This back half carries a 1.2 kg wall intercom and hangs on a steel bracket; 150 N down on the case or 100 N outward at its top edge must not free it. From the middle of its back (x right, y up, z out, mm), the front half joins at z 22 on a 178 x 212 outline; the bracket's plate is at z -4, its four 1 mm hooks point up at x ±79.5, y -46 and 40 with a 3.4 throat, and its 60 wide tongue at -35, -102.5 takes a locking screw at z 5. A 4 W picture module sits at z 10.5 on holes 56 x 190 apart round x 30, a board at z 12.5 on holes 46 x 136 apart round x -56 and two more at x -33, 46 apart round y -8, and a sprung lever with 2.6 mm pins turns at -59, 91, z 25; wires enter at -24, -8, or from above in a 6 mm cable, in 50,000 units a year. Four ST2.9 screws from the back, at -73, ±85 and 77, ±94, meet the front half's bosses at z 32 and 45. At the left wall three 26 mm thumbwheels stick out just over the seam at y 43.5, 14.5 and -14.5, and the handset's cord leaves through the seam at y -33 with a 5.8 mm neck.

Flame-rated ABS suits a back that surrounds a picture tube, and moulding gives all the supports in one shot. The floor is 2.4 mm thick, raised to 3 mm where the hooks bear. With the station's weight, 162 N over four hooks is 40.5 N each on 3 x 1 mm, or 13.5 MPa, and 27 MPa if only two carry.

The lever snaps into two forks with 1.8 mm necks, so it needs no axle. Windows in the floor let the mould form the undersides of the forks' barbs. A rib stops the lever's tail, and a cross-shaped post seats its spring.

A 36 mm port faces the wall wires. From it a duct 12 mm wide and 3 mm deep runs to the top edge, 7 mm clear of the bracket's plate for the 6 mm cable. Thirteen slots low and thirteen high let the module's heat out. Only the locking screw's hole needs a side core.

The part in CadQuery (millimetres):

```python
"""Rear shell."""

from math import copysign, cos, radians, sin, tan
import cadquery as cq

WALL, RIB, ROOT_R, DRAFT, RIB_DRAFT, SHUT_DRAFT, PLAY = 2.4, 1.5, 0.6, 1.5, 0.6, 3, 0.2
LIP_T, LIP_H = 1, 1.5
BOSS_D, PILOT_D, CLEAR_D, HEAD_ROOM_D, TOWER_D, TOWER_FLOOR = 6.2, 2.3, 3.2, 7.2, 10.6, 2  # for ST2.9 tapping screws
CASE_W = 178
CASE_H = 212
CASE_R = 12
MONITOR_W = 118
SEAM_Z = 22
FACE_Z = 63
BACK_EDGE = 3
VENT_W, VENT_L, VENT_PITCH, VENTS, VENT_Y = 2.4, 20, 6, 13, 74
MONITOR_X, CRADLE_X = (CASE_W - MONITOR_W) / 2, -MONITOR_W / 2
RECESS_Z = 60.5
MODULE_Z = 10.5
MODULE_HOLES = [(x, y) for x in (-28, 28) for y in (-95, 95)]
BOARD_T = 1.6
EAR_DEPTH = 21
POCKET_Z = FACE_Z - EAR_DEPTH
PIVOT_Y = 91
PIVOT_Z = 25
PIVOT_D = 2.6
HUB_L = 10
FORK_T = 2.2
LEVER_T = 3
FORK_W, FORK_RISE, FORK_TAPER, FORK_MOUTH, FORK_NECK, BARB_RISE = 5.8, 3.2, 10, 3.6, 1.8, 1.1  # the pins snap through the necks
SPRING_ARM = 10
TAIL_ARM = 9
SWING = 8
SPRING_D = 5.5
SPRING_L = 12
LEVER_UNDER = PIVOT_Z - LEVER_T
FORK_SPAN = HUB_L + FORK_T
STOP_Z = PIVOT_Z - TAIL_ARM * sin(radians(SWING)) - LEVER_T * cos(radians(SWING))
SPRING_AT = (CRADLE_X, PIVOT_Y - SPRING_ARM)
SPRING_Z = LEVER_UNDER - SPRING_L
SCREW_PAIRS = (-73, 85, 32, POCKET_Z, POCKET_Z), (77, 94, 45, FACE_Z, RECESS_Z)
CASE_SCREWS = [(x, side * y, z, face) for x, y, z, *faces in SCREW_PAIRS for side, face in zip((-1, 1), faces)]
MAIN_X = -56
MAIN_Z = 12.5
PORT_X, PORT_Y, PORT_W = -24, -8, 36  # the terminals' port, straight in front of the wall box
DUCT_X, DUCT_W, DUCT_DEPTH = -19, 12, 3  # from the port to the top edge, for a surface cable of up to 6.5
TERMINAL_SPAN = 46
MAIN_SPAN, MAIN_REST = (46, 136), (-25, 5)
MAIN_HOLES = [*[(u * MAIN_SPAN[0] / 2, v * MAIN_SPAN[1] / 2) for u in (-1, 1) for v in (-1, 1)],
              *[(MAIN_SPAN[0] / 2, PORT_Y + side * TERMINAL_SPAN / 2) for side in (-1, 1)]]
WHEEL_D = 26
WHEEL_T = 3
WHEEL_X = -77.5
WHEEL_Y = 43.5
WHEEL_PITCH = 29
POT_H = 15
FLAT_L = 6
WHEELS = {name: (WHEEL_X, WHEEL_Y - k * WHEEL_PITCH) for k, name in enumerate(("volume", "brightness", "contrast"))}
MAIN_TOP = MAIN_Z + BOARD_T
WHEEL_Z = MAIN_TOP + POT_H - FLAT_L
SHEET_T = 1
BRACKET_W = 160
HOOK_YS = (-46, 40)
HOOKS = [(side * (BRACKET_W - SHEET_T) / 2, y) for side in (-1, 1) for y in HOOK_YS]
HOOK_L = 6
PAD_T = 3
TONGUE_W = 60
TONGUE_H = 9.5
TONGUE_X = -35
TONGUE_Y = -102.5
RETAINER_Z = 5
CORD_Y = -33
GROOVE_D = 5.4


def block(w, h, r, z0, z1, angle=RIB_DRAFT, edge=0):
    """A rounded rectangle at z0 that narrows by its draft toward z1, where its edge may be rounded."""
    height = abs(z1 - z0)
    if angle < 0:  # drawn from its wide end
        grow = height * tan(radians(-angle))
        return block(w + 2 * grow, h + 2 * grow, r + grow if r else 0, z1, z0, -angle)
    outline = cq.Sketch().rect(w, h)
    if r:
        outline = outline.vertices().fillet(r)
    p = cq.Workplane("XY").placeSketch(outline).extrude(height, taper=angle)
    if edge:
        p = p.faces(">Z").edges().fillet(edge)
    if z1 < z0:
        p = p.rotate((0, 0, 0), (1, 0, 0), 180)
    return p.translate((0, 0, z0))


def cross(w, t, z0, z1):
    """Two ribs that cross at their middles."""
    return block(w, t, 0, z0, z1).union(block(t, w, 0, z0, z1))


def turned(*outline):
    """An outline of (radius, z), revolved about Z."""
    return cq.Workplane("XZ").polyline(outline).close().revolve(360, (0, 0, 0), (0, 1, 0))


def post(d, z0, z1, angle=RIB_DRAFT):
    """A circle at z0 that narrows by its draft toward z1."""
    return turned((0, z0), (d / 2, z0), (d / 2 - abs(z1 - z0) * tan(radians(angle)), z1), (0, z1))


def boss(d, z0, z1):
    """A post that grows out of a wall at z0 with a fillet."""
    return (
        post(d, z0, z1)
        .union(post(d + 2.5 * ROOT_R, z0, z0 + copysign(ROOT_R, z0 - z1)))
        .edges("%CIRCLE")
        .edges(cq.selectors.RadiusNthSelector(1))  # the post's foot; only its tip is narrower
        .fillet(ROOT_R)
    )


def lip(w, h, r, z, play=0):
    """The locating lip along a seam; with play, the rebate that takes it."""
    outer, inner = [
        block(w - 2 * inset, h - 2 * inset, r - inset, z, z + LIP_H + play, 0)
        for inset in (WALL - LIP_T - play, WALL + 5 * play)
    ]
    return outer.cut(inner)


def wheel_notches():  # they cut only the lip here; the front half's notches keep the wheels on their shafts
    notch = block(4 * WALL, WHEEL_D - 4, 0, SEAM_Z, WHEEL_Z + WHEEL_T + 1, SHUT_DRAFT)
    return [notch.translate((-CASE_W / 2, y, 0)) for _, y in WHEELS.values()]


def rear_form(inset=0):
    """The rear shell's outer form; with an inset, the room inside it."""
    form = block(CASE_W - 2 * inset, CASE_H - 2 * inset, CASE_R - inset, SEAM_Z, inset, DRAFT, BACK_EDGE - inset)
    niche = TONGUE_W + 4  # for the bracket's tongue
    tongue_room = block(niche + 2 * inset, niche + 2 * inset, 1 + inset, TONGUE_H + 1 + inset, 0, -RIB_DRAFT)
    duct = block(DUCT_W + 2 * inset, CASE_H + 2 * inset, 0, DUCT_DEPTH + inset, 0, -SHUT_DRAFT)
    return (
        form
        .cut(tongue_room.translate((TONGUE_X, TONGUE_Y - niche / 2, 0)))
        .cut(duct.translate((DUCT_X, PORT_Y + CASE_H / 2, 0)))
    )


def retainer_hole(start=0):
    """The retaining screw's pilot hole, from start below the case."""
    return (
        post(PILOT_D, -start, 9.5, 0)
        .rotate((0, 0, 0), (1, 0, 0), -90)
        .translate((TONGUE_X, TONGUE_Y, RETAINER_Z))
    )


def fork():
    """A snap-in bearing for the hook lever, with a mouth that leads the pin in. Its window parts it into two barbed prongs."""
    top = PIVOT_Z + FORK_RISE
    foot_w = FORK_W + 2 * (top - WALL) * tan(radians(FORK_TAPER))
    top_t = FORK_T - 2 * (top - WALL) * tan(radians(RIB_DRAFT))
    front = (
        cq.Workplane("YZ")
        .polyline([(-foot_w / 2, WALL), (foot_w / 2, WALL), (FORK_W / 2, top), (-FORK_W / 2, top)])
        .close()
        .extrude(FORK_T, both=True)
    )
    side_view = (
        cq.Workplane("XZ")
        .polyline([(-FORK_T / 2, WALL), (FORK_T / 2, WALL), (top_t / 2, top), (-top_t / 2, top)])
        .close()
        .extrude(foot_w, both=True)
    )
    gap = [(FORK_NECK, PIVOT_Z), (FORK_NECK, PIVOT_Z + FORK_RISE / 2), (FORK_MOUTH, top)]
    mouth = (
        cq.Workplane("YZ")
        .polyline([(side * w / 2, z) for side in (1, -1) for w, z in gap[::side]])
        .close()
        .extrude(FORK_T, both=True)
    )
    return front.intersect(side_view).cut(mouth)


def fork_windows():
    """The openings through which the mould's cavity forms the underside of the forks' barbs."""
    lean = 2 * PIVOT_Z * tan(radians(SHUT_DRAFT))
    window = block(FORK_T + lean, PIVOT_D + PLAY + lean, 0, 0, PIVOT_Z + BARB_RISE, SHUT_DRAFT)
    return [window.translate((CRADLE_X + side * FORK_SPAN / 2, PIVOT_Y, 0)) for side in (-1, 1)]


shell = rear_form().cut(rear_form(WALL)).union(lip(CASE_W, CASE_H, CASE_R, SEAM_Z))

# Notches for the thumbwheels and the cord
for notch in wheel_notches():
    shell = shell.cut(notch)
shell = shell.cut(
    cq.Workplane("YZ", origin=(-CASE_W / 2, 0, 0))
    .center(CORD_Y, SEAM_Z + LIP_H)
    .slot2D(2 * LIP_H + GROOVE_D, GROOVE_D, 90)
    .extrude(2 * WALL)
)

# Towers for the case screws, each tied to the wall by a rib
for x, y, z, _ in CASE_SCREWS:
    rim = copysign(CASE_H / 2 - WALL, y)
    shell = (
        shell
        .union(block(RIB, abs(rim - y), 0, WALL, SEAM_Z - 5).translate((x, (y + rim) / 2, 0)))
        .union(boss(TOWER_D, WALL, z).translate((x, y, 0)))
        .cut(post(HEAD_ROOM_D, 0, z - TOWER_FLOOR).translate((x, y, 0)))
        .cut(post(CLEAR_D + PLAY, z - TOWER_FLOOR, z, 0).translate((x, y, 0)))
    )

# Pads under the bracket's hooks
pad = block(16, 30, 0, WALL, PAD_T, 45)
for x, y in HOOKS:
    shell = shell.union(pad.translate((x, y, 0)))

# Bosses for the main board and, with ribs, for the tube module; a rest under the board beside the thumbwheels
module_ribs = cross(18, RIB, WALL, MODULE_Z - 3)
for x, y in MODULE_HOLES:
    shell = shell.union(module_ribs.translate((MONITOR_X + x, y, 0)))
for centre, holes, z in ((MAIN_X, MAIN_HOLES, MAIN_Z), (MONITOR_X, MODULE_HOLES, MODULE_Z)):
    screw_boss, pilot = boss(BOSS_D, WALL, z), post(PILOT_D, z, WALL)
    for x, y in holes:
        shell = shell.union(screw_boss.translate((centre + x, y, 0))).cut(pilot.translate((centre + x, y, 0)))
shell = shell.union(boss(WALL, WALL, MAIN_Z).translate((MAIN_X + MAIN_REST[0], MAIN_REST[1], 0)))

# Forks for the hook lever, a rib that backs its hub and stops its tail, and its spring's seat
shell = shell.union(block(LEVER_T, RIB + PLAY, 0, WALL, LEVER_UNDER - PLAY).translate((CRADLE_X, PIVOT_Y, 0)))
for side in (-1, 1):
    shell = shell.union(fork().translate((CRADLE_X + side * FORK_SPAN / 2, PIVOT_Y, 0)))
for window in fork_windows():
    shell = shell.cut(window)
rim = (CASE_H - WALL) / 2
shell = (
    shell
    .union(block(RIB, rim - PIVOT_Y, 0, WALL, STOP_Z).translate((CRADLE_X, (PIVOT_Y + rim) / 2, 0)))
    .union(cross(SPRING_D + 2, RIB, WALL, SPRING_Z).translate((*SPRING_AT, 0)))
    .union(cross(SPRING_D - 1.2, 1.1, SPRING_Z, SPRING_Z + 3).translate((*SPRING_AT, 0)))
)

# Terminal port, vents and slots for the bracket's hooks
shell = (
    shell
    .cut(block(PORT_W, PORT_W, 2, 0, DUCT_DEPTH + WALL, -DRAFT).translate((PORT_X, PORT_Y, 0)))
    .cut(
        cq.Workplane("XY", origin=(MONITOR_X, 0, 0))
        .rarray(VENT_PITCH, 2 * VENT_Y, VENTS, 2)
        .slot2D(VENT_L, VENT_W, 90)
        .extrude(PAD_T)
    )
    .cut(
        cq.Workplane("XY")
        .pushPoints([(x, y - (2 * HOOK_L + 1) / 2) for x, y in HOOKS])
        .rect(SHEET_T + 1.4, 2 * HOOK_L + 1)
        .extrude(PAD_T)
    )
)

# Boss for the retaining screw
shell = (
    shell
    .union(block(BOSS_D, 10, 1, WALL, RETAINER_Z + BOSS_D / 2, DRAFT, 0.8).translate((TONGUE_X, TONGUE_Y + 6, 0)))
    .cut(retainer_hole())
)

result = shell
```
